- Shows which of three positions a lit selector switch is in, from 3 m, lit or unlit.
- Sits flush in the upper half of a bar-shaped handle of milky polycarbonate. Datum: the bar's foot, on the turning axis.
- The bar's front is 15 mm ahead, curved to 52 mm radius. Its upper end lies 14.4 mm from the axis at the foot and 14 mm at the front.
- At the front the bar is 5 mm wide on the axis and 6.8 mm near its end. Hollows start 2.7 mm under the front.
- A fixed metal rim lies 0.5 mm behind the foot and hides what faces it.
- Gloves rub it for 800,000 operations; hosed water must find no gap.
- Yearly need: 100,000.

Print would wear off under gloves, and a clipped-in strip could leave a gap for water. I mould the index as a second shot of polycarbonate into the handle, so that like fuses to like. It is opaque white and stands out against the glow; unlit, the contrast with a milky bar is weaker and has to be checked at 3 m.

The strip is 3 mm wide at the front. It starts 3.5 mm from the axis, so only one half of the bar is marked, runs out over the front and turns down the end to the foot. It can therefore be read from above as well.

It is 1.1 mm thick along both legs, so it fills and cools evenly and leaves 1.6 mm of handle over the hollows. The flanks narrow by 0.6° a side toward the foot. The gate goes into the foot end, where the rim hides its mark.

CAD program (CadQuery, mm):

```python
"""Pointer. The index that the position is read by: opaque, so that it stands out on the lit handle, and fused to it as a second shot.

The turning axis is z, with the front toward +z and the marked end toward +y. The bar's foot lies at z = 11, not at z = 0.
"""

from math import radians, tan
import cadquery as cq

DRAFT = 0.6
BEZEL_R = 14.5
RIM_Z = 10.5
ROOT_Z, TIP_Z, CROWN_R = RIM_Z + 0.5, 26, 52
ROOT_Y, ROOT_END_W, ROOT_WAIST_W = 14.4, 8.4, 5.7  # the bar's plan at its root
TIP_Y, TIP_END_W, TIP_WAIST_W = 13.2, 6.8, 5  # and at its front
TIP_SHIFT = 0.8  # the pointing end is steeper than the tail
GRIP_CORNER = 1.7
GRIP_EDGE = 0.5
POINTER_W, POINTER_Y, POINTER_T = 3, 5, 1.1


def lean(height, angle=DRAFT):
    return abs(height) * tan(radians(angle))


def grip_outline(half, end_w, waist_w, origin):
    """The bar's plan: round ends and hollow flanks."""
    x = end_w / 2
    y = (half**2 - x**2) ** 0.5
    plan = (
        cq.Workplane("XY", origin=origin)
        .moveTo(-x, y)
        .threePointArc((0, half), (x, y))
        .threePointArc((waist_w / 2, 0), (x, -y))
        .threePointArc((0, -half), (-x, -y))
        .threePointArc((-waist_w / 2, 0), (-x, y))
        .close()
        .val()
    )
    return plan.fillet2D(GRIP_CORNER, plan.Vertices())


def crown(depth=0):
    """All that lies more than depth under the bar's curved front."""
    return (
        cq.Workplane("YZ")
        .moveTo(TIP_SHIFT, TIP_Z - CROWN_R)
        .circle(CROWN_R - depth)
        .extrude(BEZEL_R, both=True)
    )


def grip():
    root = grip_outline(ROOT_Y, ROOT_END_W, ROOT_WAIST_W, (0, 0, ROOT_Z))
    tip = grip_outline(TIP_Y, TIP_END_W, TIP_WAIST_W, (0, TIP_SHIFT, TIP_Z + 0.5))
    bar = cq.Workplane(obj=cq.Solid.makeLoft([root, tip], True))
    return bar.intersect(crown()).faces(">Z").edges().fillet(GRIP_EDGE)


def pointer_room():
    """The pointer's place in the bar: over the front and down the end."""
    root_y, tip_y, top_z = ROOT_Y - POINTER_T, TIP_Y + TIP_SHIFT - POINTER_T, TIP_Z + 1
    bed = (
        cq.Workplane("YZ")
        .polyline([(0, 0), (root_y, 0), (root_y, ROOT_Z), (tip_y, TIP_Z), (0, TIP_Z)])
        .close()
        .extrude(POINTER_W, both=True)
        .intersect(crown(POINTER_T))
    )
    length = 2 * (ROOT_Y - POINTER_Y)
    rim_w = POINTER_W - 2 * lean(top_z - RIM_Z)
    room = (
        cq.Workplane("XY", origin=(0, ROOT_Y, RIM_Z))
        .slot2D(length + rim_w, rim_w, 90)
        .workplane(offset=top_z - RIM_Z)
        .slot2D(length + POINTER_W, POINTER_W, 90)
        .loft(ruled=True)
    )
    return room.cut(bed)


result = pointer_room().intersect(grip())
```
